- Two of these, one above and one below, hold a drone's motor on the end of its arm.
- Arm: carbon tube, 50 mm outside, 2 mm wall. Its axis is the datum. One 5.2 mm hole can be used in the wall, opposite the motor.
- Motor side: a 2 mm deck lies 30 mm from the axis, and the motor's foot on it. The foot has four M5 threads, 10 mm deep, 38 mm apart along the tube and 63 mm across.
- Other side: a plastic shell lies 30 mm from the axis. It needs two M4 threads, 63 mm apart across the tube.
- Cables pass 46 mm to either side of the axis.
- Loads: 474 N of thrust, toward or away from the tube, and 30 N m about the motor's shaft.
- The tube must not be crushed, nor the motor turn or slide.
- 1,600 a year.

Both halves do the same work, so one shape serves above and below. It is an extruded 6061 profile, sawn to 56 mm and drilled only from its flat side; at 1,600 a year that beats milling the bore.

Each half stops 0.5 mm short of the tube's axis. The 1 mm gap lets the screws grip the tube before the halves meet. Four M5 screws run from the far half through both and into the motor's foot, so one set clamps tube and motor. As the gap stays open, the tube bears all their pull, so they are tightened to 3 N m and no more. That is about 3 kN each, or 12 kN on 50 by 56 mm of tube: 4.3 MPa, and some 54 MPa round its 2 mm wall. At a friction of 0.15 it still holds the motor's foot against 66 N m. Their heads sit 6 mm deep, clear of the shell. Between each screw hole and the bore 3.75 mm of metal remains.

The 30 N m acts as a couple of about 790 N over the 38 mm between the screws. Friction alone shouldn't be trusted against sliding or rolling on smooth carbon, so a 5 mm dowel, pressed into the far half, enters the tube's hole. It lies in line with the motor's shaft, so it takes none of the 30 N m; the bore's sides carry that against the tube.

At 76 mm wide, it leaves 8 mm to the cables on each side.

CAD program (FreeCAD, mm):

```python
"""Motor clamp."""

import math

import FreeCAD as App
import Part
from FreeCAD import Vector

CLAMP_GAP = 1  # between the halves of a tube clamp
TUBE_D = 50
PRESS = 0.03  # the dowel's hole is this much smaller than the dowel
CLAMP_L = 56
CLAMP_W = 76
CLAMP_H = 30
CLAMP_X = 19
CLAMP_Y = 31.5
CLAMP_SINK = 6
CLAMP_TAP = 14
DOWEL_D = 5


def blind_thread(size, depth):
    """A tapped hole down from z = 0, with its core hole below the thread."""
    thread = Part.makeCylinder(size / 2, depth, Vector(0, 0, -depth))
    core_depth = depth + CORE_PAST
    core = Part.makeCylinder(CORE_DRILL[size] / 2, core_depth, Vector(0, 0, -core_depth))
    return thread.fuse(core).removeSplitter()


CORE_DRILL, CORE_PAST = {4: 3.3, 5: 4.2, 6: 5}, 2


def clamp_profile(width, high, bore):
    """Half a tube clamp, above the tube's axis."""
    y, low = width / 2, CLAMP_GAP / 2
    bore_y = math.sqrt((bore / 2) ** 2 - low**2)
    outline = Part.makePolygon([
        Vector(0, bore_y, low),
        Vector(0, y, low),
        Vector(0, y, high),
        Vector(0, -y, high),
        Vector(0, -y, low),
        Vector(0, -bore_y, low),
    ])
    arc = Part.Arc(Vector(0, -bore_y, low), Vector(0, 0, bore / 2), Vector(0, bore_y, low))
    return Part.Face(Part.Wire(outline.Edges + [arc.toShape()]))


CLAMP_SCREWS = [(x, y) for x in (-CLAMP_X, CLAMP_X) for y in (-CLAMP_Y, CLAMP_Y)]
BOWL_SCREWS = [(0, -CLAMP_Y), (0, CLAMP_Y)]

profile = clamp_profile(CLAMP_W, CLAMP_H, TUBE_D)
profile.translate(Vector(-CLAMP_L / 2, 0, 0))
part = profile.extrude(Vector(CLAMP_L, 0, 0))

# the four long outer edges
corners = [
    e for e in part.Edges
    if abs(e.CenterOfMass.x) < 1e-4 and abs(abs(e.CenterOfMass.y) - CLAMP_W / 2) < 1e-4
]
part = part.makeFillet(1, corners)

holes = []
for x, y in CLAMP_SCREWS:
    holes.append(Part.makeCylinder(2.75, CLAMP_H, Vector(x, y, 0)))
    holes.append(Part.makeCylinder(4.75, CLAMP_SINK, Vector(x, y, CLAMP_H - CLAMP_SINK)))
for x, y in BOWL_SCREWS:
    holes.append(blind_thread(4, CLAMP_TAP).translated(Vector(x, y, CLAMP_H)))
holes.append(Part.makeCylinder((DOWEL_D - PRESS) / 2, CLAMP_H))

for hole in holes:
    part = part.cut(hole)

result = part.removeSplitter()
Part.show(result)
```
